- Rocks a mirror between two lamps by following a crank pin, 15° each way.
- Datum: the mirror's pivot, with z 0 on its turntable (34 mm diameter) and x the way the mirror faces.
- The turntable has M3 threads at (8.5, ±6). Screws from the mirror's mount pass through this part into them.
- The mount's three jack screws press down at (14.5, 0) and (2.5, ±12). They must land at z 2.
- At mid-swing the crank's axis lies 40 mm away toward -y. Its 4 mm pin circles at 10.35 mm radius and ends at z 4.3.
- A return spring pulls toward -y with up to 5 N, on a post at (-23, 0). The post has a spigot of 3.03 mm diameter, 4 mm long. The spring keeps this part against the pin's -x side.
- It works in a lamp house that may reach 90 °C, beside the light beam.
- 3,000 a year.

Turntable, crank pin and spring post can all be reached by one flat plate, so the lever is laser-cut from 2 mm steel with no bend. The thickness brings the jack screws to z 2, and steel stands up to their points. A 34 mm disc covers the turntable and lies under all three.

The arm's working edge runs 2 mm beside a line through the pivot. That is the pin's radius, so the pin's centre stays on the line and the swing is asin(10.35 / 40) = 15° to both sides. The pin gets as far as 50.35 mm from the pivot. The arm is 55.35 mm long, so the pin never reaches its rounded end.

The arm is 8 mm wide. Even the spring's full torque, 5 N x 23 mm = 115 N mm, gives only 5 MPa in it (115 / 21 mm³).

The post's hole is reamed to 3 mm for a press fit, and the screw holes are 3.4 mm. Blackening keeps the plate from reflecting lamp light.

The part in CadQuery (millimetres):

```python
"""Mirror lever."""

import math
import cadquery as cq


def polar(at, r, angle):
    return at[0] + r * math.cos(math.radians(angle)), at[1] + r * math.sin(math.radians(angle))


MOUNT_HOLES = [(8.5, -6), (8.5, 6)]
SWING = 15
CRANK_REACH = 40
CRANK_PIN_D = 4
THROW = CRANK_REACH * math.sin(math.radians(SWING))
PLATE = 2
TABLE_D = 34
ARM_W = 8
TAIL_R = 23
SPIGOT = (3, 4)


def lever(arm, tail):
    """A plate that is clamped under an optic mount, with an arm and a tail for the spring's post."""
    spring_tail = (
        cq.Workplane("XY")
        .pushPoints([polar((0, 0), TAIL_R / 2, tail)])
        .slot2D(TAIL_R + 9, 9, tail)
        .extrude(PLATE)
    )
    holes = (
        cq.Workplane("XY")
        .pushPoints(MOUNT_HOLES)
        .circle(1.7)
        .extrude(PLATE)
    )
    spigot_hole = (
        cq.Workplane("XY")
        .pushPoints([polar((0, 0), TAIL_R, tail)])
        .circle(SPIGOT[0] / 2)
        .extrude(PLATE)
    )
    return (
        cq.Workplane("XY")
        .circle(TABLE_D / 2)
        .extrude(PLATE)
        .union(arm)
        .union(spring_tail)
        .cut(holes)
        .cut(spigot_hole)
    )


near, far, reach = -CRANK_PIN_D / 2, -CRANK_PIN_D / 2 - ARM_W, CRANK_REACH + THROW + 5

arm = (
    cq.Workplane("XY")
    .polyline([(far, 0), (far, -reach), (near, -reach), (near, 0)])
    .close()
    .extrude(PLATE)
    .edges("|Z and <Y")
    .fillet(2)
)

result = lever(arm, 180)
```
